A drone's left front arm is a channel open below, and this part closes it over the motor leads and carries a folding landing leg. From the arm's pivot (x outward, z up from the hinge's lower cheek), the channel's underside is at z 0.4; it is 8.6 mm wide at x 10 and 7.8 mm at x 62, then opens into a 16.3 mm round under the motor at (72, -2.8). Two bosses with 1.1 mm pilot holes end at z 2.8, at x 18 and 54, and a signal lens with a 6 x 3 mm neck looks down at x 30. The leg turns on a 1.5 mm pin across the arm at x 70, z -1.8; its knuckles start 3.4 mm either side of the middle, with a rubber ring squeezed to 0.8 mm inside each. The leg opens 100 degrees from folded, until the heels of its knuckles meet this part's underside. A landing may put the aircraft's whole 2.6 N on this leg. We need 40,000 a year, for outdoor use.

The cover is a flat plate 1.1 mm thick that follows the channel with about 0.25 mm of play and ends in a 16 mm disc under the motor. Glass-filled nylon suits it because the leg's load goes through two small lugs, and with the leg open its heels press on the disc beside them.

Each lug is 1.8 mm thick, from 0.8 to 2.6 mm off the middle, which leaves just the 0.8 mm for the rubber ring. Its 1.7 mm bore lets the pin turn freely, so the rings alone brake the leg. The bore lies across the mould's draw and needs a side core.

At the two bosses the plate rises into 5.2 mm towers that meet them at z 2.8. The screw heads bear on 1 mm of plastic and end 0.24 mm inside the underside, clear of the folded leg. The lens window is 6.2 x 3.2 mm. The plate starts at x 10.5 and leaves the pivot end open for the leads.

CAD program (build123d, mm):

```python
"""Front left cover."""

import math
from build123d import *

SIDES = (-1, 1)
DRAFT = 0.6  # degrees, on the moulded walls; short faces and small holes have none
CLEARANCE = 1.7
COUNTERBORE = 3.1
TOWER = 5.2
ARM_L, FRONT_OFFSET, REAR_OFFSET = 72, 2.8, 1.8  # the motors stand outboard of the folded beams
ARM_HALF = 5.5
ARM_WALL = 1.1
ARM_UNDER = 0.4
FRONT_TAPER = 0.6
SEAT_BORE = 16.1
COVER_FROM, COVER_SCREWS, LIGHT_X = 10.5, (18, 54), 30
LEG_X = 70
LEG_Z = -1.8
LEG_KNUCKLE = 1.9
LUG_Y = (0.8, 2.6)
LUG_BORE = 1.7
CUT = Mode.SUBTRACT


def lean(height):
    """How far a drafted wall leans over a height."""
    return height * math.tan(math.radians(DRAFT))


def both(half):
    """A whole plan from the corners on its +y side."""
    return half + [(x, -y, r) for x, y, r in reversed(half)]


def oblong(x0, x1, y0, y1, r=0):
    return [(x0, y0, r), (x1, y0, r), (x1, y1, r), (x0, y1, r)]


def inset(corners, by):
    """The outline moved inward; outward if by is negative."""
    around = list(zip(corners[-1:] + corners[:-1], corners, corners[1:] + corners[:1]))
    turn = math.copysign(1, sum(p[0] * q[1] - q[0] * p[1] for _, p, q in around))
    moved = []
    for before, (x, y, r), after in around:
        a = Vector(before[1] - y, x - before[0]).normalized() * turn
        b = Vector(y - after[1], after[0] - x).normalized() * turn
        way = (a + b) * (by / (1 + a.dot(b)))
        moved.append((x + way.X, y + way.Y, r and max(r - by * math.copysign(1, a.cross(b).Z * turn), 0.3)))
    return moved


def level(corners, z, plane=Plane.XY):
    """A closed outline with rounded corners at the height z, or at one height for each corner."""
    heights = z if isinstance(z, list) else [z] * len(corners)
    points = [plane.from_local_coords((x, y, h)) for (x, y, _), h in zip(corners, heights)]
    edges, bends = [], []
    for before, p, after, (_, _, r) in zip(points[-1:] + points[:-1], points, points[1:] + points[:1], corners):
        a, b = (before - p).normalized(), (after - p).normalized()
        half = math.radians(a.get_angle(b)) / 2
        bends.append((p + a * (r / math.tan(half)), p + (a + b).normalized() * (r / math.sin(half) - r), p + b * (r / math.tan(half))))
    for bend, following, (_, _, r) in zip(bends, bends[1:] + bends[:1], corners):
        edges += [Edge.make_three_point_arc(*bend)] if r else []
        edges.append(Edge.make_line(bend[2], following[0]))
    return Wire(edges)


def stack(*levels, mode=Mode.ADD):
    """Straight walls from outline to outline."""
    faces = Solid.make_loft(levels, ruled=True).faces()
    add(Solid(Shell([Face(f.outer_wire()) if f.geom_type == GeomType.BSPLINE and f.is_planar else f for f in faces])).fix(), mode=mode)


def prism(plan, z0, z1, draft=1, mode=Mode.ADD, plane=Plane.XY):
    """The plan at z0, drawn to z1: it narrows on the way (draft 1), widens (-1) or keeps its size (0)."""
    stack(level(plan, z0, plane), level(inset(plan, draft * lean(abs(z1 - z0))), z1, plane), mode=mode)


def across(profile, y0, y1, mode=Mode.ADD):
    """A side profile drawn from y0 to y1."""
    add(Solid.extrude(Face(level(profile, -y0, Plane.XZ)), (0, y1 - y0, 0)), mode=mode)


def peg(d, z0, z1, places=((0, 0),), draft=1, mode=Mode.ADD, plane=Plane.XY):
    """Round bosses or holes: d across at z0, drawn to z1 with a prism's draft."""
    way, height = plane.z_dir * math.copysign(1, z1 - z0), abs(z1 - z0)
    seats = [Plane(plane.from_local_coords((x, y, z0)), z_dir=way) for x, y in places]
    far = d / 2 - draft * lean(height)
    add([Solid.make_cone(d / 2, far, height, s) if draft else Solid.make_cylinder(d / 2, height, s) for s in seats], mode=mode)


def turned(profile, start=0, span=360, mode=Mode.ADD):
    """A profile of corners (radius, z, rounding) turned about z."""
    add(Solid.revolve(Face(level(profile, 0, Plane.XZ)), span, Axis.Z).rotate(Axis.Z, start), mode=mode)


def screw_tower(places, skin, face, plane=Plane.XY):
    """Towers from the outer skin in to face."""
    peg(TOWER, face, skin + math.copysign(0.5, face - skin), places, -1, plane=plane)


def tower_hole(places, skin, face, mode=Mode.ADD, plane=Plane.XY):
    """Their counterbores: the screw's head bears on a floor 1 thick."""
    way, deep = math.copysign(1, skin - face), abs(skin - face) + 0.5
    corners = [(0, -0.1), (CLEARANCE / 2, -0.1), (CLEARANCE / 2, 1), (COUNTERBORE / 2, 1), (COUNTERBORE / 2 + lean(deep), deep), (0, deep)]
    with BuildPart() as hole:
        turned([(x, face + way * z, 0) for x, z in corners])
    add([plane * Pos(x, y) * hole.part for x, y in places], mode=mode)


def motor_centre(front, hand):
    return ARM_L, hand * (FRONT_OFFSET if front else REAR_OFFSET)


def arm_half(front, x):
    return ARM_HALF - front * FRONT_TAPER * x / ARM_L


front = True
hand = -1

top, k = ARM_UNDER + ARM_WALL, LEG_KNUCKLE
with BuildPart() as lid:
    prism(both([(x, arm_half(front, x) - ARM_WALL - 0.25, 1) for x in (COVER_FROM, ARM_L - 2)]), ARM_UNDER, top, 0)
    peg(SEAT_BORE - 0.1, ARM_UNDER, top, [motor_centre(front, hand)], 0)
    screw_tower([(x, 0) for x in COVER_SCREWS], ARM_UNDER, ARM_UNDER + 2.4)
    tower_hole([(x, 0) for x in COVER_SCREWS], ARM_UNDER, ARM_UNDER + 2.4, CUT)
    prism(oblong(LIGHT_X - 3.1, LIGHT_X + 3.1, -1.6, 1.6, 1.5), 0, top + 1, 0, CUT)
    if front:
        for side in SIDES:
            lug = [(LEG_X - k - 0.2, ARM_UNDER + 0.2, 0), (LEG_X - k, LEG_Z - k, k - 0.1), (LEG_X + k, LEG_Z - k, k - 0.1), (LEG_X + k + 0.2, ARM_UNDER + 0.2, 0)]
            across(lug, side * LUG_Y[0], side * LUG_Y[1])
        peg(LUG_BORE, -4, 4, [(LEG_X, LEG_Z)], 0, CUT, Plane.XZ)

result = lid.part
```
